Hold a ball bearing's outer ring in a motor's end bell.

- The ring is 52 mm outside and stands 0.15 mm proud of the bell's hub, which is 75 mm across.
- The bearing's inner ring, 34 mm across, turns with the shaft at 3,000 rpm.
- Three M4 threads in the hub, on a 66 mm circle, evenly spaced.
- The live winding begins 40 mm from the axis.
- A turning rotor ring is 13 mm away from the bearing; M4 cap screws and their washers need 4.5 mm of that.
- Endwise load on the bearing: 280 N, when a 5.7 kg rotor takes a 5 g bump.
- Warm, dry inside; no loose particles near the winding.

3,000 a year.

The ring's face and the hub's lie only 0.15 mm apart, which a thin plate can bend to, so this can be a flat plate. I cut it by laser from 2.5 mm S355, tumble it so no burr comes loose inside the motor, and zinc plate it.

The bore is 46 mm. That puts 3 mm of plate over the bearing's outer ring and stays 6 mm clear of the turning inner ring. The outside matches the hub at 75 mm, which leaves 2.5 mm to the winding.

Because the bearing stands 0.15 mm proud, the plate meets the ring first. Tightened to 1.5 N m, each M4 pulls with about 1,900 N, which bends the plate until its rim rests on the hub too. The screws sit 33 mm from the axis, between the ring's edge at 26 mm and the rim at 37.5 mm, so at least 4.5/11.5 of their pull stays on the ring. That is about 2,200 N in all against 280 N, so the ring is truly clamped. The 280 N is 93 N for each screw's share of the ring, but the plate levers on its rim, so the screw feels 93 x 11.5/4.5 = 240 N, still small beside its preload. The three holes are 4.5 mm, as the plate has nothing to centre. With screws and washers it takes 7 of the 13 mm.

The part in build123d (millimetres):

```python
"""Bearing retainer."""

from math import cos, radians, sin
from build123d import *

INSERT_LIP_BORE = 46
FRONT_HUB_D = 75
RETAINER_THICK = 2.5
RETAINER_CIRCLE = 66
RETAINER_SCREWS = 3
M4_HOLE = 4.5
BOTTOM = (Align.CENTER, Align.CENTER, Align.MIN)


def polar(r, angle):
    return r * cos(radians(angle)), r * sin(radians(angle))


def circle_of(d, count, first=0):
    return [polar(d / 2, first + 360 * k / count) for k in range(count)]


RETAINER_PLACES = circle_of(RETAINER_CIRCLE, RETAINER_SCREWS, 90)

with BuildPart() as retainer:
    Cylinder(FRONT_HUB_D / 2, RETAINER_THICK, align=BOTTOM)
    Hole(INSERT_LIP_BORE / 2)
    with Locations(*RETAINER_PLACES):
        Hole(M4_HOLE / 2)

result = retainer.part
```
